Each end of a wound resistor needs a metal connection gripping its ceramic core. Sizes are from the core's axis.

- Core: 32 mm outside, with 1% firing scatter.
- The part is fitted first and then anchors the wire, which is wound at about 6 N, or 0.1 N m on the core. It must not turn.
- The wire is 0.2 mm nickel-chromium, welded on.
- Afterwards cement covers the core to a radius of 19 mm. Connections must lie outside that.
- The lead ends in an M4 ring lug, 8 mm wide, under a screw with a 10 mm washer and a nut 7 mm across flats.
- Earthed sheet lies 46.5 mm to the side; keep 8 mm clear.
- Current is 1.07 A at most; temperature up to 300 °C.
- 4,000 a year.

Grip on a core of uncertain size calls for an open ring drawn tight by a screw. A 1% change in diameter moves the gap by 1 mm, so it is 3 mm nominal and stays between 2 and 4 mm.

A small M3 screw pulling 100 N is enough: with friction of 0.3 the ring holds 2π x 100 x 0.3 = 190 N, or 3 N m, against 0.1 N m from the wire.

The strip is 430 stainless, 10 x 0.8 mm, laser cut and formed round a mandrel. It bears the heat, welds to the wire and grows less than 304 would, which spares the cement.

The clamp hole is 22.5 mm from the axis, so the screw head clears the cement. One ear ends at 26 mm. The other runs on to 37 mm, with a 4.5 mm hole at 32 mm for the lug; the short ear leaves room for the nut behind it. Ear and washer both end 9.5 mm from the earthed sheet.

The model, in build123d:

```python
"""Terminal band."""

from math import asin, atan2, degrees, hypot
from build123d import *

M3_CLEAR = 3.4
M4_CLEAR = 4.5
CORE_D = 32
BAND_W, BAND_T, BAND_R, BAND_FLAT = 10, 0.8, 1, 1
BAND_GAP = 3  # between the ears when tight: 2 on the smallest fired core, 4 on the largest
CLAMP_HOLE, SHORT_EAR, EAR_HOLE, LONG_EAR = 22.5, 26, 32, 37  # from the core's axis
EAR_ROOT, EAR_FACE = CORE_D / 2 + BAND_T + BAND_R, BAND_GAP / 2 + BAND_T
BAND_OPEN = degrees(atan2(BAND_FLAT, EAR_ROOT) + asin((EAR_FACE + BAND_R) / hypot(EAR_ROOT, BAND_FLAT)))

middle = (CORE_D + BAND_T) / 2
with BuildPart() as band:
    with BuildSketch():
        with BuildLine():
            ring = CenterArc((0, 0), middle, BAND_OPEN, 360 - 2 * BAND_OPEN)
            flat = Line(ring @ 1, ring @ 1 + (ring % 1) * BAND_FLAT)
            root = JernArc(flat @ 1, flat % 1, BAND_R + BAND_T / 2, BAND_OPEN - 90)
            ear = Line(root @ 1, (LONG_EAR, (root @ 1).Y))
            mirror([flat, root, ear], Plane.XZ)
        trace(line_width=BAND_T)
        with Locations((SHORT_EAR, 0)):
            Rectangle(LONG_EAR, CORE_D, align=(Align.MIN, Align.MAX), mode=Mode.SUBTRACT)
    extrude(amount=BAND_W / 2, both=True)
    with BuildSketch(Plane.XZ):
        for x, d in (CLAMP_HOLE, M3_CLEAR), (EAR_HOLE, M4_CLEAR):
            with Locations((x, 0)):
                Circle(d / 2)
    extrude(amount=EAR_FACE, both=True, mode=Mode.SUBTRACT)

result = band.part
```
